Under the barrel of a small hand pump, this insert lets oil in from the tank and sends it on to the ram. It stands in a 19 mm bore. Measured from the bore's floor, this widens toward the barrel's thread from 12.5 mm up, a 5.5 mm suction drilling enters the side at 4.5 mm, and the barrel's flat end, with a 4 mm port in its centre, lies at 17.5 mm. Delivery leaves through a 5 mm hole in the middle of the floor, and the outlet valve sits farther on, at the foot of the ram's cylinder. A copper ring, 14.2 × 18 × 1.5 mm, seals each end under the barrel's clamping force. The barrel's thread above leads to open air. A 5 mm steel ball serves as inlet valve. Pressure swings between suction and up to 76 MPa at every stroke, and 50,000 inserts are used yearly.

Two paths have to pass each other in a 19 mm bore, one with a valve and one without. I turn the body from C45 bar and drill the two side by side.

A groove round the waist, 1 to 5.5 mm up the body, collects suction oil wherever the insert happens to be turned. A cross hole leads it to the inlet seat, 3.75 mm off centre, where the ball sits in a 5.5 mm pocket. The barrel's end limits the ball's lift to about 1.5 mm. A plain 3 mm hole on the other side takes the oil down to delivery.

The body is 14.58 mm long between the copper rings, which leaves 0.04 mm of crush at each. A 14 mm spigot centres the upper ring. An O-ring groove above the waist keeps suction oil from leaking out, and air from entering, by way of the barrel's thread.

The model, in FreeCAD:

```python
"""Valve cartridge.

z = 0 is the body's lower face, 1.46 mm above the bore's floor.
CARTRIDGE_SEAT, CARTRIDGE_Z and BARREL_Z count from 16 mm below that floor.
"""

import FreeCAD as App
import Part
from FreeCAD import Vector

CARTRIDGE_D, CARTRIDGE_SEAT = 19, 16
CHECK_HOLE = 3
POCKET_D = 5.5
POINT = 0.3  # height of a drill's point, in diameters
BARREL_Z = 33.5
WASHER_T = 1.5
CRUSH = 0.04  # the barrel presses the cartridge into both rings
CARTRIDGE_Z = CARTRIDGE_SEAT + WASHER_T - CRUSH
CARTRIDGE_H = BARREL_Z - WASHER_T + CRUSH - CARTRIDGE_Z
CENTRING_D, CARTRIDGE_TOP = 14, CARTRIDGE_H + 0.5  # centres the upper copper ring
WAIST_D, WAIST, INLET_X, INLET_SEAT, THROUGH_X = 16, (1, 5.5), -3.75, 5, 4.25
CARTRIDGE_GLAND = (16.6, 8.5, 10.5)  # O-ring groove: diameter, from, to


def downward(x, y, z):
    return App.Placement(Vector(x, y, z), App.Rotation(Vector(1, 0, 0), 180))


def seat(d, hole, depth):
    """The drilling whose point leaves a seat's edge at that depth."""
    return d, depth - POINT * (d - hole)


def section(*points):
    """Half the section of a round piece, from (diameter, z) points."""
    corners = [Vector(d / 2, 0, z) for d, z in points]
    return Part.Face(Part.makePolygon(corners + corners[:1]))


def groove(d, start, end, outer=100):
    profile = section((d, start), (outer, start), (outer, end), (d, end))
    return profile.revolve(Vector(0, 0, 0), Vector(0, 0, 1), 360)


def drilling(mouth, d, depth, point=POINT):
    profile = section((0, -1), (d, -1), (d, depth), (0, depth + point * d))
    drill = profile.revolve(Vector(0, 0, 0), Vector(0, 0, 1), 360)
    drill.Placement = mouth
    return drill


# the side inlet runs along +x
side = App.Placement(Vector(-WAIST_D / 2, 0, sum(WAIST) / 2), App.Rotation(Vector(1, 0, 1), 180))

CARTRIDGE_HOLES = [
    (downward(INLET_X, 0, CARTRIDGE_TOP), *seat(POCKET_D, CHECK_HOLE, INLET_SEAT)),
    (downward(INLET_X, 0, CARTRIDGE_TOP), CHECK_HOLE, CARTRIDGE_TOP - sum(WAIST) / 2),
    (side, CHECK_HOLE, WAIST_D / 2 + INLET_X + 1),
    (downward(THROUGH_X, 0, CARTRIDGE_TOP), CHECK_HOLE, CARTRIDGE_TOP + 1),
]

cartridge = Part.makeCylinder((CARTRIDGE_D - 0.15) / 2, CARTRIDGE_H)
rims = [edge for edge in cartridge.Edges if isinstance(edge.Curve, Part.Circle)]
cartridge = cartridge.makeChamfer(0.3, rims)
cartridge = cartridge.fuse(Part.makeCylinder(CENTRING_D / 2, CARTRIDGE_TOP)).removeSplitter()
for ring in (groove(WAIST_D, *WAIST), groove(*CARTRIDGE_GLAND)):
    cartridge = cartridge.cut(ring)
for hole in CARTRIDGE_HOLES:
    cartridge = cartridge.cut(drilling(*hole))

result = cartridge.removeSplitter()
Part.show(result)
```
